All supplies enter our robot through one plate at the back of its base. The opening is 244 × 98 mm, and a flat gasket 286 × 136 mm surrounds it. From the opening's centre, eight M5 threads lie at ±45 and ±134 mm across and ±60 mm up.

The plate has to hold:

- a power connector, body 35 × 86, flange 44 × 114, four M4 screws on 32 × 103;
- two signal sockets, thread M24, nuts 30 across flats;
- two air couplings, thread M16, nuts 19 across flats;
- an M6 earth stud;
- a battery case, 95 × 73 outside, that goes in from the front, under a lid of 114 × 98 with four M4 screws on 64 × 87.

Batteries are changed without removing the plate. Plugs are pulled by hand, and coolant splashes. 400 a year.

The gasket sets the outline, 286 × 136 mm, and the eight threads set the rim holes. What remains is to fit all that reaches behind the plate inside the opening, with room for spanners.

The power connector goes to one side and the battery window, 96 × 74 mm, to the other. Sockets, air couplings and earth stud stand in two columns between them. The sockets are 42 mm apart. Their nuts measure 35 mm over the corners, so 7 mm stays free for a spanner.

Mild steel, 4 mm thick, gives the M4 screws of connector and lid over five turns of thread in the plate itself, so no loose nuts are needed behind it. It also keeps the rim flat on the gasket between screws up to 120 mm apart.

All openings are cut by laser in one setting. Only the eight M4 holes are drilled and tapped afterwards.

The model, in CadQuery:

```python
"""Connector plate."""

import cadquery as cq

CLEARANCE = {3: 3.4, 4: 4.5, 5: 5.5, 6: 6.6, 8: 9, 10: 11, 12: 13}  # ISO 273, medium series; M12 takes the fine one


def corners_of(width, height):
    return [(x * width / 2, y * height / 2) for x, y in ((1, 1), (-1, 1), (-1, -1), (1, -1))]


PLATE_W = 286
PLATE_H = 136
PLATE_T = 4
PLATE_HOLES = [(x, y) for x in (-134, -45, 45, 134) for y in (-60, 60)]


def panel(width, height, radius, x=0, y=0):
    return (
        cq.Workplane("XY", origin=(x, y, 0))
        .rect(width, height)
        .extrude(PLATE_T)
        .edges("|Z")
        .fillet(radius)
    )


SOCKET_THREAD, AIR_PORT_THREAD = 24, 16
SCREW_THREAD = 4  # connector and lid screws
POWER_AT = (-94, 0)
POWER_BODY = (35, 86)
POWER_HOLES = corners_of(32, 103)
SOCKETS_AT, AIR_AT, EARTH_AT = [(-44, 21), (-44, -21)], [(-4, 26), (-4, -26)], [(-4, 0)]
BOARD = (88, 66)
BOARD_AT = (70, 0)
BATTERY_WINDOW = (BOARD[0] + 8, BOARD[1] + 8)
BATTERY_LID_HOLES = corners_of(64, 87)


def shifted(points, by):
    return [(x + by[0], y + by[1]) for x, y in points]


plate = (
    panel(PLATE_W, PLATE_H, 6)
    .cut(panel(*BATTERY_WINDOW, 3, *BOARD_AT))
    .cut(panel(POWER_BODY[0] + 1, POWER_BODY[1] + 1, 2, *POWER_AT))
)

for diameter, points in (
    (CLEARANCE[5], PLATE_HOLES),
    (SOCKET_THREAD + 0.5, SOCKETS_AT),
    (AIR_PORT_THREAD + 0.5, AIR_AT),
    (CLEARANCE[6], EARTH_AT),
    (SCREW_THREAD, shifted(POWER_HOLES, POWER_AT) + shifted(BATTERY_LID_HOLES, BOARD_AT)),
):
    plate = (
        plate.faces(">Z")
        .workplane(origin=(0, 0, PLATE_T))
        .pushPoints(points)
        .hole(diameter)
    )

result = plate
```
